- Body of the displacer in a helium cold head. It carries the regenerator up and down an 89 mm bore, with a 25 mm stroke at 60 rpm. Heights are from the tube's cold end.
- Regenerator: layers 80 mm across, from 70 to 284 mm.
- Cold cap: 69.9 mm plug reaching 64 mm, with an 88 mm rim below the tube. Warm cap: 79.9 mm plug from 284 mm to the tube's end at 302 mm. Each takes two opposed 4 mm radial pins, at 30 and 293 mm.
- Gas passes between the regenerator and the cold plug, then down the bore wall in a thin, even film.
- At mid-stroke the bore is copper up to 97 mm and steel above. Two guide rings, 86 mm inside and 20 mm wide, must stay on steel.
- Axial force: up to 350 N.
- Dry helium, 20 K at the cold end and room temperature at the other. Little heat may leak between them.
- 300 a year.

One end of this tube is at 20 K and the other at room temperature, so I turn it from phenolic laminate, which conducts far less heat than metal.

**Inside.** The bore is 80 mm for the regenerator and 70 mm below it. The 5 mm ledge between them, at 70 mm, carries the layers.

**Gas outlet.** Twelve 4 mm holes at 66 mm open just above the cold plug. Together they have 151 mm², against 139 mm² in the film, so they are not the narrowest point. A groove 6 mm wide joins them and spreads the gas all round. Below it the tube is 88 mm across, flush with the cap's rim, which leaves a 0.5 mm film. Above it the tube is 88.4 mm.

**Guide rings.** Their grooves are 20.2 mm wide and start at about 115 and 278 mm. At the bottom of the stroke the lower one is still 5 mm above the copper. The upper one covers the warm pins, so they cannot creep out.

The wall is thinnest under the rings, at 3 mm. Less the pin holes, that is 758 mm², and 350 N puts only 0.5 MPa on it.

CAD program (CadQuery, mm):

```python
"""Displacer tube. Its cold end is at z = 20; z = 0 is the cold face of the cold cap."""

import cadquery as cq

station_floor = 16
bore_d = 89
flange_z = 382
flange_t = 10
boss_h = 17
block_down = 58
axis_z = flange_z + flange_t + boss_h + block_down
plug_l = 19
plug_z = -block_down - plug_l
throw = 12.5
end_gap = 1.5
displacer_z = station_floor + end_gap + throw
displacer_l = axis_z + plug_z - end_gap - throw - displacer_z
displacer_d, gap_d, matrix_d, glue_play = 88.4, 88, 80, 0.1
cold_cap_t = 20
cold_plug_d = 70
matrix_z = 90
outlet_z, outlet_d, outlet_n, outlet_groove_d, outlet_groove_w = 86, 4, 12, 85, 6
warm_cap_t = 24
warm_plug_l = 18
warm_z = displacer_l - warm_cap_t
cap_pin_d, cold_pin_z, warm_pin_z = 4, 50, warm_z - warm_plug_l / 2
ring_bore = 86
ring_play = 0.2
wear_ring_w = 20
wear_rings = (135, warm_z - 4 - wear_ring_w)  # both run in the steel tube


def step(d, z0, z1):
    return cq.Workplane("XY", origin=(0, 0, z0)).circle(d / 2).extrude(z1 - z0)


def groove(root_d, outer_d, z, width):
    return (
        cq.Workplane("XY", origin=(0, 0, z - width / 2))
        .circle(outer_d / 2)
        .circle(root_d / 2)
        .extrude(width)
    )


tube = (
    step(gap_d, cold_cap_t, outlet_z)
    .union(step(displacer_d, outlet_z, warm_z))
    .cut(step(cold_plug_d, cold_cap_t, matrix_z))
    .cut(step(matrix_d, matrix_z, warm_z))
    .cut(groove(outlet_groove_d, bore_d, outlet_z, outlet_groove_w))
)
for z in wear_rings:
    tube = tube.cut(groove(ring_bore, bore_d, z + wear_ring_w / 2, wear_ring_w + ring_play))

outlet = cq.Workplane("YZ").circle(outlet_d / 2).extrude(-(bore_d - cold_plug_d))
outlets = (
    cq.Workplane("XY", origin=(0, 0, outlet_z))
    .polarArray(bore_d / 2, 0, 360, outlet_n)
    .eachpoint(outlet.val(), useLocalCoordinates=True)
)

cap_pin_holes = (
    cq.Workplane("XZ")
    .pushPoints([(0, cold_pin_z), (0, warm_pin_z)])
    .circle((cap_pin_d + glue_play) / 2)
    .extrude(bore_d / 2, both=True)
)

result = tube.cut(outlets).cut(cap_pin_holes)
```
